The inner side of a mower's hub motor needs a cover that turns with the wheel and carries one of its bearings.

Datum: wheel axis; z outward, 0 at the bearing's inner face.

1. Bearing 17 x 35 x 10 at z = 0 to 10, outer ring pressed in. Radial load 195 N.
2. Shaft seal 17 x 30 x 7 at z = -7.5 to -0.5.
3. Rim: bore 133 mm, face at z = 3, with an O-ring in its edge. Ten screws of 4 to 4.2 mm at radius 78, every 36 degrees from 43 degrees.
4. Magnetic encoder ring 49 x 42 x 3, at z = 8 to 11.
5. Windings stand still from z = 10.5, between radius 41 and 58. The chassis begins at z = -11.
6. The motor's air gap is 0.6 mm, so bearing and rim must run true to each other.
7. Mud, water and motor heat.
8. 200,000 a year.

With an air gap of 0.6 mm, what matters is how well the bearing seat agrees with the spigot in the rim. I die-cast the cover in A380 aluminium, then turn spigot, bearing seat, seal seat and encoder seat in one chucking, so that they share one axis. Plastic would creep round a warm, pressed-in bearing.

The plate is 3 mm thick, and 4 mm at the flange, which is 168 mm across. Twelve ribs on the inside join hub and spigot. They end at z = 6.5, which leaves 4 mm to the windings. The outside stays smooth, so mud finds little hold.

The spigot goes 5 mm into the rim. The hub reaches from z = -9.5, 1.5 mm clear of the chassis, to z = 11. It takes seal and bearing one behind the other, and the encoder ring on its outer edge. Ten cast holes pass the screws. The outside is painted.

CAD program (build123d, mm):

```python
"""Motor cover. Ribbed inner cover, with the seats of seal, bearing and encoder ring."""

import math
from build123d import *

RIB = 1.8
DRAFT = 1
CLEAR = 4.6
ARMS = 5
BOLT_R = 78
CAP_POST_ANGLE = 43
RIM_FACE = 3
ROTOR_D = 133
INNER_BEARING, OUTER_BEARING, WHEEL_SEAL = (17, 35, 10, 22.8), (15, 32, 9, 20.4), (17, 30, 7)  # 6003-2RS, 6002-2RS and a DIN 3760 seal
COVER_SEAT, RIM_SEAT = ((bearing[1] - 0.02) / 2 for bearing in (INNER_BEARING, OUTER_BEARING))  # radii of the N7 seats
ENCODER_RING = (49, 42, 3)


def lean(height, degrees=DRAFT):
    """What a drafted face gains over its height."""
    return abs(height) * math.tan(math.radians(degrees))


def polar(radius, degrees):
    return radius * math.cos(math.radians(degrees)), radius * math.sin(math.radians(degrees))


def circle_of(radius, count, start=0):
    return [polar(radius, start + 360 * k / count) for k in range(count)]


def outline(corners, z=0, grow=0, on=Plane.XY):
    """The face inside corners (x, y) or (x, y, radius), counter-clockwise, grown by so much on every side."""
    points, stops = [Vector(c[0], c[1], z) for c in corners], []
    for k, point in enumerate(points):
        a, b = (point - points[k - 1]).normalized(), (points[(k + 1) % len(points)] - point).normalized()
        turn = math.atan2(a.cross(b).Z, a.dot(b))
        out = Vector(a.Y + b.Y, -a.X - b.X).normalized()
        point += out * (grow / math.cos(turn / 2))
        radius = max(corners[k][2] + math.copysign(1, turn) * grow, 0.3) if corners[k][2:] and corners[k][2] else 0
        back = radius * math.tan(abs(turn) / 2)
        stops.append((point - a * back, point - out * math.copysign(radius / math.cos(turn / 2) - radius, turn), point + b * back, radius))
    edges = []
    for k, (start, middle, end, radius) in enumerate(stops):
        edges += [Edge.make_three_point_arc(start, middle, end)] if radius else []
        edges.append(Edge.make_line(end, stops[(k + 1) % len(stops)][0]))
    return on * Face(Wire(edges))


def block(corners, root, tip, grow=0, draft=DRAFT, on=Plane.XY):
    """A drafted prism: its outline, grown by grow, lies at root, and it narrows toward tip."""
    if not draft:
        return Solid.extrude(outline(corners, root, grow, on), on.z_dir * (tip - root))
    ends = outline(corners, root, grow, on), outline(corners, tip, grow - math.copysign(lean(tip - root, abs(draft)), draft), on)
    return Solid.make_loft([face.outer_wire() for face in ends], ruled=True)


def pin(at, d, root, tip, draft=DRAFT, on=Plane.XY):
    """A round post or core of diameter d at its tip, wider toward its root."""
    plane = Plane(on.from_local_coords((at[0], at[1], root)), z_dir=on.z_dir * math.copysign(1, tip - root))
    return Solid.make_cone(d / 2 + lean(tip - root, draft), d / 2, abs(tip - root), plane) if draft else Solid.make_cylinder(d / 2, abs(tip - root), plane)


def rib(a, b, root, tip, thick=RIB, on=Plane.XY):
    """A drafted rib from a to b, so thick at its tip."""
    along = (Vector(*b) - Vector(*a)).normalized()
    side = Vector(-along.Y, along.X) * (thick / 2)
    corners = [(p.X, p.Y) for p in (Vector(*a) - side, Vector(*b) - side, Vector(*b) + side, Vector(*a) + side)]
    return block(corners, root, tip, lean(tip - root, 0.6), 0.6, on)


def section(points):
    """The half section (radius, z) or (radius, z, corner radius) of a round piece."""
    return outline(points, on=Plane.XZ)


COVER_SCREWS, CAP_POSTS = circle_of(BOLT_R, ARMS, CAP_POST_ANGLE + 36), circle_of(BOLT_R, ARMS, CAP_POST_ANGLE)
COVER_FACE = RIM_FACE - 4
COVER_END, COVER_HUB_Z, COVER_SPIGOT_Z = -WHEEL_SEAL[2] - 2.5, INNER_BEARING[2] + 1, RIM_FACE + 5
stock = 0.0

seal, seat, spigot, hub, web = WHEEL_SEAL[1] / 2, COVER_SEAT, ROTOR_D / 2 - 0.03, ENCODER_RING[1] / 2 - 0.03, COVER_FACE + 3
floor, top = COVER_END + 2, COVER_HUB_Z
if stock:
    centre = [(10.3, COVER_END), (10.2, floor + stock), (seal - 1.8 * stock, floor + stock), (seal - stock, stock), (seat - 2 * stock, stock), (seat - stock, top), (hub + stock, top)]
    edge = [(spigot + stock, COVER_SPIGOT_Z), (spigot + 1.4 * stock, RIM_FACE + stock), (BOLT_R + 6, RIM_FACE + stock)]
else:
    centre = [(10.3, COVER_END), (10.2, floor), (seal, floor), (seal, -0.5), (seal + 0.5, 0), (seat, 0), (seat, top - 0.5), (seat + 0.5, top), (hub, top), (hub, top - 3), (hub + 0.7, top - 3)]
    edge = [(spigot - 0.5, COVER_SPIGOT_Z), (spigot, COVER_SPIGOT_Z - 0.5), (spigot, RIM_FACE), (BOLT_R + 6, RIM_FACE)]
with BuildPart() as cover:
    revolve(section([*centre, (hub + 1.1, web, 1.5), (spigot - 3.3, web, 1.5), (spigot - 2.9, COVER_SPIGOT_Z), *edge, (BOLT_R + 5.8, COVER_FACE), (seal + 4.5, COVER_FACE, 2), (seal + 3.5, COVER_END, 1)]))
    add([rib(polar(hub, a), polar(spigot - 2.5, a), web - 1, web + 4.5, 2.2) for a in range(0, 360, 30)])
    add([pin(at, CLEAR, RIM_FACE + 1, COVER_FACE, 2) for at in CAP_POSTS + COVER_SCREWS], mode=Mode.SUBTRACT)

result = cover.part
```
